Inside a ducted air conditioner, one upright wall must separate the suction side from the coil and carry both blower and coil. Measured from the unit's centre line and underside, the casing is 748.4 mm wide inside and its top is at 229.2 mm; the bottom covers turn up 30 mm in front of the wall and 12 mm behind it, and 30 mm at the sides. The top panel's own side flanges reach down to 215 mm.

Two blower mouths, up to 167 mm wide and from 141 to 221 mm high, are centred at -216 and +144 mm. Each housing has 4 mm tapping screws 98 mm either side of its centre, at 125 and 198 mm. The motor's bracket takes four M5 screws from behind, at -66 and -6 mm, 43 and 163 mm high; motor and wheels weigh 4 kg, 85 mm behind the wall. The coil, also about 4 kg, is screwed on from behind at -338 and +266 mm, 70 and 200 mm high. So is the front bottom cover, at -340, -36 and +310 mm, 20 mm high. Also from behind, the air sensor's clip takes a 4 mm tapping screw at +310 mm, 120 mm high, and the motor's earth lead an M4 screw at -36 mm, 192 mm high. We need 20,000 a year.

The wall has to be airtight enough to part two pressures and stiff enough not to shake with the motor. Motor and wheels pull on it with 40 N × 85 mm = 3.4 N·m, and two large mouths weaken it. I use galvanised steel 1.5 mm thick, which is (1.5 / 0.8)³ = 6.6 times as stiff in bending as 0.8 mm casing sheet.

It is blanked and folded, with 15 mm flanges turned rearwards along the top and both sides for spot welding. The side flanges start 33 mm up, clear of the covers' 30 mm flanges. The bottom edge stays plain, 1 mm above the underside, and stands between the two covers.

The mouths are 168 by 80 mm. Blower housings screw into 3 mm pilot holes, while the coil's screws pass through 5 mm holes from behind. The motor bracket gets 6.4 mm holes for clinched M5 nuts, because its screws have to come out for service and nobody can hold a nut on the coil side. The earth screw gets a clinched M4 nut in a 5.4 mm hole, the front cover's screws 5 mm holes and the sensor clip a 3 mm pilot hole.

CAD program (CadQuery, mm):

```python
"""Partition. Parts the suction side from the coil, and carries blower and coil.
x runs from the unit's centre line, y rearwards from the casing's front, z up from its underside."""

import cadquery as cq

WIDTH, HEIGHT = 750, 230
T, DECK_T = 0.8, 1.5  # sheet: panels; partition
BEND = 1.25  # inside radius, in thicknesses
DECK_SET = (1 + BEND) * DECK_T  # from an outer face to where its bend ends
DECK_BEND = BEND * DECK_T
END = WIDTH / 2
INNER = END - T
FLANGE, TUCK, CORNER = 15, 30, 3  # welded flanges, flanges of the bottom covers, room at their corners
OPEN_L = -327
OPEN_R = 254
DECK = 215  # partition, at the seam of the underside
BACK = DECK + DECK_T
PILOT = 3
CLEAR = 5
CLINCH = {4: 5.4, 5: 6.4}  # holes for self-clinching nuts
FAN_X, FAN_Z, FAN_SPAN = -36, 103, 180
SCROLL_W = 168
SCROLL_OVER = 117
TONGUE_Z = 38
EAR_X = 98
EAR_Z = (22, 95)
FANS = (FAN_X - FAN_SPAN, FAN_X + FAN_SPAN)
AIR_SENSOR = (310, 120)
SCREWS = {  # x and z on the partition
    "coil": [(x, z) for x in (OPEN_L - 11, OPEN_R + 12) for z in (70, 200)],
    "pan rear": [(x, 20) for x in (-340, FAN_X, 310)],
    "scroll": [(x + dx, FAN_Z + z) for x in FANS for dx in (-EAR_X, EAR_X) for z in EAR_Z],
    "clip": [AIR_SENSOR],
}
CRADLE_SCREWS = [(FAN_X + x, FAN_Z + z) for x in (-30, 30) for z in (-60, 60)]
EARTH = (FAN_X, 192)  # for the motor

# panel with its top flange
top = HEIGHT - T
panel = (
    cq.Workplane("YZ")
    .moveTo(DECK, 1)
    .lineTo(DECK, top - DECK_SET)
    .tangentArcPoint((DECK_SET, DECK_SET))
    .lineTo(DECK + FLANGE, top)
    .lineTo(DECK + FLANGE, top - DECK_T)
    .lineTo(DECK + DECK_SET, top - DECK_T)
    .tangentArcPoint((-DECK_BEND, -DECK_BEND))
    .lineTo(BACK, 1)
    .close()
    .extrude(INNER - DECK_SET, both=True)
)

# side flanges
low, high = TUCK + CORNER, HEIGHT - FLANGE - CORNER
sides = (
    cq.Workplane("XY", origin=(0, 0, low))
    .moveTo(INNER, DECK + FLANGE)
    .lineTo(INNER, DECK + DECK_SET)
    .tangentArcPoint((-DECK_SET, -DECK_SET))
    .lineTo(DECK_SET - INNER, DECK)
    .tangentArcPoint((-DECK_SET, DECK_SET))
    .lineTo(-INNER, DECK + FLANGE)
    .lineTo(DECK_T - INNER, DECK + FLANGE)
    .lineTo(DECK_T - INNER, DECK + DECK_SET)
    .tangentArcPoint((DECK_BEND, -DECK_BEND))
    .lineTo(INNER - DECK_SET, BACK)
    .tangentArcPoint((DECK_BEND, DECK_BEND))
    .lineTo(INNER - DECK_T, DECK + FLANGE)
    .close()
    .extrude(high - low)
)

# scroll openings and screw holes, from the front face
result = (
    panel.union(sides)
    .copyWorkplane(cq.Workplane("XZ", origin=(0, DECK, 0)))
    .pushPoints([(x, FAN_Z + (TONGUE_Z + SCROLL_OVER + 1) / 2) for x in FANS])
    .rect(SCROLL_W, SCROLL_OVER + 1 - TONGUE_Z)
    .cutBlind(-DECK_T)
    .pushPoints(SCREWS["coil"] + SCREWS["pan rear"])
    .hole(CLEAR)
    .pushPoints(SCREWS["scroll"] + SCREWS["clip"])
    .hole(PILOT)
    .pushPoints(CRADLE_SCREWS)
    .hole(CLINCH[5])
    .pushPoints([EARTH])
    .hole(CLINCH[4])
)
```
